- Carries the circuit of a potted rectifier module and passes 280 W into a heat sink. 30,000 a year.
- Datum: centre of the plate.
- Heat sink: two M5 bolts at x ±25 mm, 5 kN each, with thermal grease between the faces.
- On top, centred: an alumina substrate, 35 × 43.6 mm, soldered on by its copper back. Expect soldering to pull the underside about 0.1 mm hollow between the bolts.
- A plastic case, 58.0 × 47.6 mm at its rim, is glued on top. Two oval metal bushes round the bolts, 8.7 × 7.7 mm with the long axis along x, stand 0.4 mm below the rim and must locate the case.
- Room: 72 × 55 mm. The whole module may weigh 240 g, of which about 100 g is other parts.
- Swings of 80 K, several times a day.

The plate must spread heat, take solder and move little against alumina. Copper does the first two, but not the third: it expands by about 17 millionths per kelvin, alumina by 7. At the substrate's corners, 28 mm from the centre, a swing of 80 K therefore shears the solder by up to 28 × 80 × 10 millionths = 0.02 mm, and in time it will crack from there inwards. How many swings it lasts must be tested on soldered plates before the series is made. Aluminium expands more, by 23 millionths, and would strain the solder further. At 4 mm the copper plate weighs about 100 g.

It is blanked, then nickel-plated after machining. The bolt slots are 6.3 × 5.3 mm. On a plain 58.4 mm plate only 1 mm of metal would remain outside them, too little to pierce cleanly. Ears out to 64.6 mm leave 4.15 mm, just over a plate thickness.

Milled seats, 9.0 × 8.0 × 0.4 mm, take the bushes with 0.15 mm of play all round.

The underside is turned convex to R 2500. At the bolts that gives 25²/(2 × 2500) = 0.125 mm, slightly more than soldering removes, so the bolts still press the middle onto the sink. The lower long edges have a 0.7 mm chamfer.

CAD program (OpenSCAD, mm):

```openscad
// Baseplate.

$fn = 96;
eps = 0.01;

BASE_L = 58.4;
BASE_W = 48;
BASE_T = 4;
BASE_R = 3.5;
OVER_EARS = 64.6;
EAR_ROOT = 19;
EAR_TIP = 12.4;
EAR_R = 2;
BOLT_PITCH = 50;  // slots for two M5 bolts (ISO 273, fine) on 10 mm washers (ISO 7089)
BOLT_L = 6.3;
BOLT_W = 5.3;
RELIEF = 0.7;  // chamfer under the long edges
RELIEF_L = 46;
CROWN_R = 2500;  // the heat-sink face before soldering, which takes 0.1 of its 0.125 out between the bolts and leaves it convex
BUSH_WALL = 1.2;
SEAT_DEPTH = 0.4;
SEAT_PLAY = 0.15;
BUSH_L = BOLT_L + 2 * BUSH_WALL;
BUSH_W = BOLT_W + 2 * BUSH_WALL;

// The baseplate's outline as [x, y, corner radius].
function base_corners() =
    let (
        x = BASE_L / 2,
        upper = [[OVER_EARS / 2, EAR_TIP / 2, EAR_R], [x, EAR_ROOT / 2, EAR_R], [x, BASE_W / 2, BASE_R]],
        end = concat([for (i = [2:-1:0]) [upper[i][0], -upper[i][1], upper[i][2]]], upper)
    )
    concat(end, [for (c = end) [-c[0], -c[1], c[2]]]);

function unit(v) = v / norm(v);

// Arc of radius r that rounds corner b between its neighbours a and c.
function corner_arc(a, b, c, r) =
    let (
        u = unit(a - b),
        v = unit(c - b),
        angle = acos(u * v),
        centre = b + unit(u + v) * r / sin(angle / 2),
        first = b + u * r / tan(angle / 2) - centre,
        start = atan2(first[1], first[0]),
        sweep = -sign(cross(u, v)) * (180 - angle),
        steps = ceil($fn * abs(sweep) / 360)
    )
    [for (i = [0:steps]) centre + r * [cos(start + sweep * i / steps), sin(start + sweep * i / steps)]];

module base_outline() {
    corners = base_corners();
    n = len(corners);
    xy = [for (c = corners) [c[0], c[1]]];
    polygon([
        for (i = [0:n - 1])
            each corner_arc(xy[(i + n - 1) % n], xy[i], xy[(i + 1) % n], corners[i][2])
    ]);
}

module slot(length, width) {
    hull()
        for (side = [-1, 1])
            translate([side * (length - width) / 2, 0])
                circle(d = width);
}

module at_bolts() {
    for (side = [-1, 1])
        translate([side * BOLT_PITCH / 2, 0, 0])
            children();
}

module relief() {
    hull()
        for (side = [-1, 1])
            translate([side * RELIEF_L / 2, 0, -eps])
                cylinder(h = 1.5 * RELIEF + eps, r1 = 2 * RELIEF + eps, r2 = RELIEF / 2);
}

// Everything above the convex heat-sink face.
module crown() {
    steps = 24;
    sweep = BASE_W / CROWN_R * 180 / PI;
    rotate_extrude()
        polygon(concat(
            [for (i = [0:steps]) CROWN_R * [sin(sweep * i / steps), 1 - cos(sweep * i / steps)]],
            [[BASE_W, BASE_T + 1], [0, BASE_T + 1]]
        ));
}

module plate() {
    intersection() {
        difference() {
            linear_extrude(BASE_T)
                difference() {
                    base_outline();
                    at_bolts() slot(BOLT_L, BOLT_W);
                }
            for (side = [-1, 1])
                translate([0, side * (BASE_W / 2 + RELIEF), 0])
                    relief();
            translate([0, 0, BASE_T - SEAT_DEPTH])
                at_bolts()
                    linear_extrude(SEAT_DEPTH + eps)
                        slot(BUSH_L + 2 * SEAT_PLAY, BUSH_W + 2 * SEAT_PLAY);
        }
        crown();
    }
}

plate();
```
